Four of these stand between a drone's nose floor and a plate from which the camera hangs, and keep the rotors' shaking out of the picture. Plate and camera weigh about 15 g together; the rotors shake at 112 Hz in hover. The two facing surfaces are 5.5 mm apart. Each sheet is 1.5 mm thick, with a chamfered hole of 4.4 mm on the damper's axis, and below the floor there is a round well of 6.3 mm. Under the front two the nose slopes up, and leaves the well only 0.8 mm deep on the axis. The damper has to hold the plate in every direction, go in by hand and stay in after a fall. It works from 0 to 40 °C; the yearly need is 240,000.

To isolate 112 Hz, every mode has to lie below 112 / √2 = 79 Hz. Four dampers of 0.26 N/mm under 15 g give √(1040 / 0.015) / 2π = 42 Hz vertically, and the camera's weight sinks them by only 0.15 / 1.04 = 0.14 mm. The stiffness is an estimate, to be tested. This is the vertical mode only: the camera hangs 24 mm below the dampers' middle, so a rocking mode can lie well above 42 Hz. The sideways and rocking modes are still to be measured against the 79 Hz.

A solid plug in this gap would be far too stiff, so the damper is a hollow ball, 9.5 mm across with a 0.5 wall, in silicone of Shore 25 A. Silicone also changes little in stiffness between 0 and 40 °C.

At each end a 5.2 mm shoulder seats on the sheet, a 4.4 neck fills the hole and a 5.8 lip snaps behind it; at the rear two it lies within the floor's well. It reaches 1.2 mm below the sheet, so at the front two it stands out of the sloping nose by up to 1 mm; the camera, rolled fully over, still passes more than 2 mm below it. Both ends are alike, so it cannot go in the wrong way round.

A 3.3 mm bore runs through both necks. The soft part is stripped off its core through that bore, stretching it about 2.6 times.

CAD program (FreeCAD, mm):

```python
"""Damper. A hollow ball of soft silicone (Shore 25 A) with a neck and a lip at each end, 0.26 N/mm; z = 0 is its middle."""

import FreeCAD as App
import Part
from FreeCAD import Vector

FLOOR = 1.5
DAMPER_D, DAMPER_HIGH, DAMPER_WALL, DAMPER_NECK, DAMPER_LIP, DAMPER_SHOULDER = 9.5, 5.5, 0.5, 4.4, 5.8, 5.2

half, neck, lip, shoulder, r = DAMPER_HIGH / 2, DAMPER_NECK / 2, DAMPER_LIP / 2, DAMPER_SHOULDER / 2, DAMPER_D / 2
bore, end = neck - DAMPER_WALL - 0.05, half + FLOOR + 1.2

points = [(shoulder, half), (neck, half), (neck, half + FLOOR), (lip, half + FLOOR), (lip, half + FLOOR + 0.4),
          (neck - 0.1, end), (bore, end), (bore, half - 0.2), (shoulder - 0.15, half - DAMPER_WALL)]
top = Part.makePolygon([Vector(x, 0, z) for x, z in points])
bottom = Part.makePolygon([Vector(x, 0, -z) for x, z in reversed(points)])
outside = Part.Arc(Vector(shoulder, 0, -half), Vector(r, 0, 0), Vector(shoulder, 0, half)).toShape()
inside = Part.Arc(Vector(shoulder - 0.15, 0, half - DAMPER_WALL),
                  Vector(r - DAMPER_WALL - 0.02, 0, 0),
                  Vector(shoulder - 0.15, 0, DAMPER_WALL - half)).toShape()
profile = Part.Face(Part.Wire(top.Edges + [inside] + bottom.Edges + [outside]))
damper = profile.revolve(Vector(0, 0, 0), Vector(0, 0, 1), 360)

result = damper
Part.show(result)
```
